- Holds the swivel bearings of a mower's front caster. 60 a year; no casting tools.
- Datum: underside of an 8 mm caster plate with a 64.5 mm hole and four M8 threads on an 84 mm circle. The housing goes in from below.
- Two taper roller bearings, 30 × 55 × 17 mm. The lower one's bottom face lies 19 mm below the datum, the upper one's top face 31 mm above it. The backs of their outer rings face each other.
- A 40 × 55 × 7 mm shaft seal sits below the lower bearing.
- The fork turns with its top 30 mm below the datum.
- A bought rubber cap grips a 64 mm hub above the plate.
- Load: 970 N level, 166 mm below the datum, when the wheel meets a kerb.
- Mud, grass and washing.

Everything about the swivel's axis must line up, so the housing is turned from one piece of S235 bar. The wide flange wastes metal, but at 60 a year that costs less than a casting pattern and its machining.

Both bearings and the seal have a 55 mm outside diameter, so each end needs one plain bore. A land 16 mm long and 49 mm in bore stays between them; the outer rings press against it. The body is 64 mm across to suit the cap, which leaves 4.5 mm of wall round the bearings. It is 58 mm long and ends 3 mm above the fork.

The 102 mm flange, 6 mm thick, bears on the plate from below. The machine's weight therefore presses the joint together, and the four M8 bolts mainly resist tipping. The kerb load gives 161 N m there, or about 0.9 kN on each of the two most loaded bolts. Powder coats the outside; the seats are masked.

The part in build123d (millimetres):

```python
"""Swivel housing.

z points up from its lower end, so the underside of the caster plate lies at z = 27.
CASTER_PLATE_Z and HOUSING_Z are heights above the ground.
"""

import math
from build123d import *

CLEAR = {3: 3.4, 4: 4.5, 5: 5.5, 6: 6.6, 8: 9, 10: 11, 12: 13.5}  # clearance holes, ISO 273 medium


def polar(length, angle, start=(0, 0)):
    return (start[0] + length * math.cos(math.radians(angle)), start[1] + length * math.sin(math.radians(angle)))


CASTER_PLATE_Z = 266
SEAT_TIGHT = 0.02
CUP_D = 55
TAPER_W = 17
SEAL_H, SEAL_GAP, LAND_H = 7, 1, 16
LAND_Z = SEAL_H + SEAL_GAP + TAPER_W
HOUSING_D, HOUSING_H, HOUSING_Z, HOUSING_LAND = 64, LAND_Z + LAND_H + TAPER_W, 239, 49
FLANGE_D, FLANGE_T, FLANGE_PCD = 102, 6, 84


def rounded_outline(points):
    """A closed outline through (x, y) or (x, y, corner radius)."""
    with BuildSketch() as outline:
        Polygon(*[p[:2] for p in points], align=None)
        for x, y, radius in (p for p in points if len(p) == 3):
            fillet(outline.vertices().sort_by_distance((x, y, 0))[0], radius)
    face = outline.sketch.face()
    return face if face.normal_at().Z > 0 else -face


def drill(diameter, places, depth=12):
    """Holes along the z of each place, as deep to one side as to the other."""
    add([place * Solid.make_cylinder(diameter / 2, 2 * depth, Plane.XY.offset(-depth)) for place in places], mode=Mode.SUBTRACT)


def turned(profile):
    """Revolves (radius, z) or (radius, z, corner radius) about z."""
    revolve(Plane.XZ * rounded_outline(profile), axis=Axis.Z)


def around(diameter, count, start=0.0, z=0.0):
    return [Pos(*polar(diameter / 2, start + 360 * k / count), z) for k in range(count)]


SEAT_R, FLANGE_Z = (CUP_D - SEAT_TIGHT) / 2, CASTER_PLATE_Z - FLANGE_T - HOUSING_Z
SWIVEL_HOUSING = [
    (SEAT_R + 0.5, 0), (HOUSING_D / 2 - 0.5, 0), (HOUSING_D / 2, 0.5), (HOUSING_D / 2, FLANGE_Z), (FLANGE_D / 2, FLANGE_Z), (FLANGE_D / 2, FLANGE_Z + FLANGE_T),
    (HOUSING_D / 2, FLANGE_Z + FLANGE_T), (HOUSING_D / 2, HOUSING_H - 1), (HOUSING_D / 2 - 1, HOUSING_H), (SEAT_R + 0.5, HOUSING_H), (SEAT_R, HOUSING_H - 0.5),
    (SEAT_R, LAND_Z + LAND_H), (HOUSING_LAND / 2, LAND_Z + LAND_H), (HOUSING_LAND / 2, LAND_Z), (SEAT_R, LAND_Z), (SEAT_R, 0.5),
]

with BuildPart() as housing:
    turned(SWIVEL_HOUSING)
    drill(CLEAR[8], around(FLANGE_PCD, 4, 45, FLANGE_Z))

result = housing.part
```
